Four upright fingers hold a pan over a barbecue's side burner, which makes 200,000 fingers a year. Each stands radially on a steel ring whose flat top runs from 57 to 70 mm from the burner's axis. The burner's cap, 43 mm in radius, rises 15 mm above that flat, and flames come out round it. Pans with bases from 80 to 220 mm across must stand steadily. A full pan weighs 40 N, and on an uneven base two fingers may carry it all. Grease, flame and rain reach every surface.

Small pans need support far inside the ring, so each finger is a hook: a post on the ring and an arm that reaches in to a radius of 24 mm over the cap. Its lower edge is 21 mm up at the tip, which leaves 6 mm above the cap for flame.

It is a flat blank of 3 mm DC01 steel from a die, tumbled, welded to the ring by a 12 mm foot, and enamelled with it against heat and rain. The corners are rounded by 1.5 to 3 mm, because enamel is thin on sharp ones.

The worst load is 20 N on one tip. At the arm's root, 7.2 mm deep, it gives 20 x 34 / 26 = 26 MPa, which is low even for hot steel.

The top edge falls from 31 mm at the outside to 27 mm at the tip. Large flat pans rest on the four outer corners, and small ones lower down, nearer the middle. The slope, 4 mm in 45 or 5 degrees, is too slight to centre a pan against friction, so the cook must set a small one in the middle.

The model, in OpenSCAD:

```openscad
// Pan prong, drawn lying down: X runs out from the burner's axis, Y up from the ring's flat top.

$fn = 96;

RING_D = 140;
PRONG_T = 3;
PRONG_H = 31;

r = RING_D / 2 - 1;

// each corner: [point, fillet radius]
outline = [
    [[r - 12, 0], 1.5],
    [[r, 0], 1.5],
    [[r, PRONG_H], 1.5],
    [[24, PRONG_H - 4], 2],
    [[24, PRONG_H - 10], 2],
    [[r - 9, PRONG_H - 8], 3]
];

function unit(v) = v / norm(v);

// arc of the given radius that rounds corner p between its neighbours a and b
function fillet(a, p, b, radius) =
    let (
        u = unit(a - p),
        v = unit(b - p),
        half = acos(u * v) / 2,
        centre = p + unit(u + v) * radius / sin(half),
        first = p + u * radius / tan(half) - centre,
        start = atan2(first[1], first[0]),
        sweep = sign(cross(p - a, b - p)) * (180 - 2 * half),
        steps = ceil($fn * abs(sweep) / 360)
    )
    [for (i = [0 : steps])
        let (angle = start + sweep * i / steps)
        centre + radius * [cos(angle), sin(angle)]];

module rounded_polygon(corners) {
    n = len(corners);
    polygon([
        for (i = [0 : n - 1])
            each fillet(
                corners[(i + n - 1) % n][0],
                corners[i][0],
                corners[(i + 1) % n][0],
                corners[i][1]
            )
    ]);
}

module prong() {
    linear_extrude(height = PRONG_T, center = true)
        rounded_polygon(outline);
}

prong();
```
